The vertical slide of a screwdriving head is moved by a ball screw. This part joins the ball nut to the slide and to the tool plate in front of it. Origin: screw axis, at the nut's flange face; y to the back, z up.
- Ball nut: body 24 mm across, 20 long, upward from the flange; four M4 on a 32 mm circle at 45 degrees, from below.
- Slide behind: face at y 18, 50 wide, M4 threads at x ±20, z 5 and 15.
- Tool plate in front: rear face at y -18, screwed at the same four places.
- At the top of the travel, two 10 mm polyurethane buffers at x ±19, y -3 land on it at z 20.
- Force along the screw: 400 N peak. The nut must not be forced sideways off the screw's own line.
- 300 a year, indoors.

The part fills the space between two parallel plates, so a plain milled block does it: 50 x 36 x 20 mm in 6061-T6, as wide as the slide.

The risk is a nut held off the screw's line. The bore is therefore 24.1 mm, and the four cross holes are 4.5 mm for M4. Long screws run from the tool plate right through into the slide, so they clamp the three pieces at once. Until they are tight, the block can shift by 0.25 mm to either side and follow the screw. Toward the slide only the bore's play of 0.05 mm is left, so the 18 mm from the bore's middle to the rear face must be held closely.

The M4 threads for the flange are blind and 10 mm deep. They pass 4.4 mm clear of the cross holes, and about 2 mm of metal is left toward the bore. At 400 N peak, each flange screw sees 100 N. The top stays a flat face, which is what the buffers land on.

CAD program (build123d, mm):

```python
"""Nut block."""

import math
from build123d import *

BACK = (0, 1, 0)
UP = (0, 0, 1)
BOTH = (-1, 1)
CUT = Mode.SUBTRACT
PITCH = {3: 0.5, 4: 0.7, 5: 0.8, 8: 1.25}  # ISO coarse threads
TAP_DRILL = {3: 2.5, 4: 3.3, 5: 4.2, 8: 6.8}
CLEAR = {3: 3.4, 4: 4.5, 5: 5.5, 8: 9}
GUIDE = {9: (10, 2, 20, 39.9, 29.9, 16, 15, 3), 12: (13, 3, 27, 34.7, 21.7, 15, 20, 3.5), 15: (16, 4, 32, 42.1, 26.7, 20, 25, 4)}
Z_PLATE_Y = 381
Z_GROOVE_DEEP = 1
Z_RAIL_Y = Z_PLATE_Y + Z_GROOVE_DEEP
Z_SLIDE_T = 8
Z_SLIDE_Y = Z_RAIL_Y - GUIDE[12][0] - Z_SLIDE_T
SCREW_Y = 343
NUT_Z = 463
NUT_BLOCK_W = 50
NUT_BLOCK_H = 20
NUT_D = 24
NUT_PCD = 32
NUT_SCREWS = [(NUT_PCD / 2 * math.cos(math.radians(a)), NUT_PCD / 2 * math.sin(math.radians(a))) for a in (45, 135, 225, 315)]
TOOL_SCREWS = [(s * 20, NUT_Z + z) for s in BOTH for z in (5, 15)]
TOOL_Y = 317
TOOL_T = 8


def patch(u0, u1, v0, v1, r=0, mode=Mode.ADD):
    with Locations(((u0 + u1) / 2, (v0 + v1) / 2)):
        if r:
            RectangleRounded(abs(u1 - u0), abs(v1 - v0), r, mode=mode)
        else:
            Rectangle(abs(u1 - u0), abs(v1 - v0), mode=mode)


def facing(way, points):
    return [Plane(origin=p, z_dir=way).location for p in points]


def boss(way, points, d, length, mode=Mode.ADD):
    with Locations(*facing(way, points)):
        Cylinder(d / 2, length, align=(Align.CENTER, Align.CENTER, Align.MIN), mode=mode)


def drilled(way, points, d, depth):
    boss(way, points, d, depth, CUT)


def coned(way, points, d, mouth):
    with Locations(*facing(way, points)):
        Cone(mouth / 2, d / 2, (mouth - d) / 2, align=(Align.CENTER, Align.CENTER, Align.MIN), mode=CUT)


def seat(way, points, d, depth, blind=False):
    """A fitting bore with its lead-in; a blind one that is reamed has room under the reamer."""
    drilled(way, points, d, depth)
    coned(way, points, d, d + 0.8)
    if blind:
        drilled(way, points, round(d - 0.2, 1), depth + 1)


def tapped(way, points, m, depth, blind=False):
    drilled(way, points, m, depth)
    if blind:
        drilled(way, points, TAP_DRILL[m], depth + 2 * PITCH[m])


def slab(x0, x1, y0, y1, z0, z1, r, mode=Mode.ADD):
    with BuildSketch(Plane.XY.offset(z0)) as outline:
        patch(x0, x1, y0, y1, r)
    extrude(outline.sketch, z1 - z0, mode=mode)


front, back = TOOL_Y + TOOL_T - SCREW_Y, Z_SLIDE_Y - SCREW_Y
with BuildPart() as housing:
    slab(-NUT_BLOCK_W / 2, NUT_BLOCK_W / 2, front, back, 0, NUT_BLOCK_H, 1)
    seat(UP, [(0, 0)], NUT_D + 0.1, NUT_BLOCK_H)
    tapped(UP, NUT_SCREWS, 4, 10, blind=True)
    drilled(BACK, [(x, front, z - NUT_Z) for x, z in TOOL_SCREWS], CLEAR[4], back - front)

result = housing.part
```
